Floor of a six-legged walking robot's body; one needed a year. It works indoors, in the dry, and every gram counts.

Positions are from the body's centre, x lengthwise:
- Six leg brackets, 96 mm wide, stand along its edge. Their outer faces are centred at (0, ±158), facing straight out, and at (±149, ±161), facing 60° off the x axis. Each takes two M3 screws, 10 mm inside the face and 43 mm either side of its middle.
- Eight posts to a second deck: M3 at x ±140 and ±162, y ±14.
- Switch bracket: M3 at (180, 28) and (180, 72).
- A battery, 88 × 30 × 30 mm and 165 g, lies behind the face at (0, −158) and must come out without tools.
- A flat lead in a 7.4 × 3.8 mm sleeve leaves over the middle of each face and must be held there.
- Each leg pushes or pulls with up to 110 N in the deck's plane.

The main loads lie in the plane of the deck, so a flat sheet does the job: 1.5 mm 5052-H32, laser-cut, with no bends. Straight along one 11 mm rib, 110 N is only 7 MPa. Bending asks more: a middle leg's rib ends halfway along the 12 mm bar beside the middle window. If that bar took all 110 N over its 160 mm, with no help from the rim, it would see 110 × 160 / 4 = 4,400 N mm on a section modulus of 1.5 × 12² / 6 = 36 mm³. That is 122 MPa, still below the sheet's yield of at least 160 MPa, so most of the area can go. Nine windows with 6 mm corners leave a 42 mm rim behind each leg, 21 mm rims at the ends, and ribs between. The six-sided middle window, 216 × 96 mm, alone saves 73 g.

A slot of 48 × 8 mm lies 14 to 22 mm inside each leg face. At the battery, two straps pass through it and round the rim's inner edge, so the pack comes out by hand. Just inside each face, a pair of 3.5 × 2 mm slots takes a cable tie over the lead's sleeve. All screw holes are 3.4 mm, which lets the brackets settle before they are tightened.

CAD program (CadQuery, mm):

```python
"""Lower deck."""

from math import cos, radians, sin, tan
import cadquery as cq

CLEAR = {2: 2.4, 3: 3.4}  # clearance holes, ISO 273 medium
SHEET = 1.5
PLATE = 2
DECK_T = SHEET
CORNER_X, CORNER_Y, CORNER_ANGLE = 149, 161, 60  # middle and heading of a corner leg's face
MIDDLE_Y, FACE_W = 158, 99
RIM_END, RIM_LEG, RIB_W, WINDOW_R = 21, 42, 11, 6
END_BAR_W = 44
END_WINDOW_X = 114
LOBE_X, LOBE_Y, LOBE_TIP = 54, 137, 48  # where a side window reaches out between two legs
WELL_X, WELL_Y, WELL_BAR = 108, 48, 12  # the middle window of the lower deck
SLOT_L, SLOT_W, SLOT_X = 48, 8, -18
POST_X = (140, 162)
POST_Y = 14
WALL_W = 96
WALL_SCREW_X, WALL_SCREW_Y = -10, 43
PANEL_X = 190
PANEL_Y = 50
PANEL_SCREW_X = -10
PANEL_SCREW_Y = 22
LEAD_W = 5.4
SLEEVE_T = 1
SLEEVE_W = LEAD_W + 2 * SLEEVE_T
CABLE_TIE_W = 2.5
CABLE_TIE_T = 1
DECK_TIE_X = -4
SIDES = (1, -1)
POSTS = [(s * x, t * POST_Y) for x in POST_X for s in SIDES for t in SIDES]
PANEL_HOLES = [(PANEL_SCREW_X, s * PANEL_SCREW_Y) for s in SIDES]
FACES = [(-CORNER_X, -CORNER_Y, CORNER_ANGLE - 180), (0, -MIDDLE_Y, -90), (CORNER_X, -CORNER_Y, -CORNER_ANGLE),
         (CORNER_X, CORNER_Y, CORNER_ANGLE), (0, MIDDLE_Y, 90), (-CORNER_X, CORNER_Y, 180 - CORNER_ANGLE)]


def corner_point(out, across):
    """A point of the deck, from the middle of the corner face at +x, +y."""
    c, s = cos(radians(CORNER_ANGLE)), sin(radians(CORNER_ANGLE))
    return CORNER_X + out * c - across * s, CORNER_Y + out * s + across * c


def rib_at_y(y, side):
    """Where an edge of the corner rib crosses y."""
    x0, y0 = corner_point(0, side * RIB_W / 2)
    return x0 + (y - y0) / tan(radians(CORNER_ANGLE)), y


def rim_at_x(x):
    """Where the inner edge of the corner leg's rim crosses x."""
    x0, y0 = corner_point(-RIM_LEG, 0)
    return x, y0 - (x - x0) / tan(radians(CORNER_ANGLE))


def all_round(quarter):
    half = quarter + [(-x, y) for x, y in reversed(quarter) if x]
    return half + [(x, -y) for x, y in reversed(half) if y]


def rounded_plate(points, radius):
    return cq.Workplane("XY").polyline(points).close().extrude(DECK_T).edges("|Z").fillet(radius)


def on_faces(points):
    """Places given from the middle of each leg's face."""
    return [cq.Location((x, y, 0), (0, 0, 1), heading) * cq.Location((px, py, 0))
            for x, y, heading in FACES for px, py in points]


def side_window(y):
    return [(RIB_W / 2, y), rib_at_y(y, 1), corner_point(-RIM_LEG, RIB_W / 2), corner_point(-RIM_LEG, LOBE_TIP + RIB_W / 2),
            (LOBE_X, LOBE_Y), (LOBE_X, MIDDLE_Y - RIM_LEG), (RIB_W / 2, MIDDLE_Y - RIM_LEG)]


def end_window(outer_x, rib_foot):
    return [(END_WINDOW_X, END_BAR_W / 2), (outer_x, END_BAR_W / 2), rim_at_x(outer_x), corner_point(-RIM_LEG, -RIB_W / 2), rib_foot]


well = all_round([(WELL_X, 0), (WELL_X - WELL_Y / tan(radians(CORNER_ANGLE)), WELL_Y)])
bar_y = WELL_Y + WELL_BAR
panel = [(PANEL_X + x, PANEL_Y + y) for x, y in PANEL_HOLES]
end_x = corner_point(0, -FACE_W / 2)[0]

windows = (
    rounded_plate(side_window(bar_y), WINDOW_R)
    .union(rounded_plate(end_window(end_x - RIM_END, rib_at_y(bar_y - RIB_W / 2, -1)), WINDOW_R))
    .mirror("YZ", union=True)
    .mirror("XZ", union=True)
    .union(rounded_plate(well, WINDOW_R))
)

outline = all_round([corner_point(0, -FACE_W / 2), corner_point(0, FACE_W / 2), (WALL_W / 2, MIDDLE_Y)])
deck = (
    rounded_plate(outline, PLATE)
    .cut(windows)
    .pushPoints(on_faces([(SLOT_X, 0)]))
    .slot2D(SLOT_L, SLOT_W, 90)
    .cutBlind(DECK_T)
    .pushPoints(on_faces([(WALL_SCREW_X, s * WALL_SCREW_Y) for s in SIDES]))
    .circle(CLEAR[3] / 2)
    .cutBlind(DECK_T)
    .pushPoints(POSTS + panel)
    .circle(CLEAR[3] / 2)
    .cutBlind(DECK_T)
)

# for the ties that hold the legs' leads
ties = (
    cq.Workplane("XY")
    .pushPoints(on_faces([(DECK_TIE_X, s * (SLEEVE_W + CABLE_TIE_T + 1) / 2) for s in SIDES]))
    .rect(CABLE_TIE_W + 1, CABLE_TIE_T + 1)
    .extrude(DECK_T)
    .edges("|Z")
    .fillet(0.5)
)

result = deck.cut(ties)
```
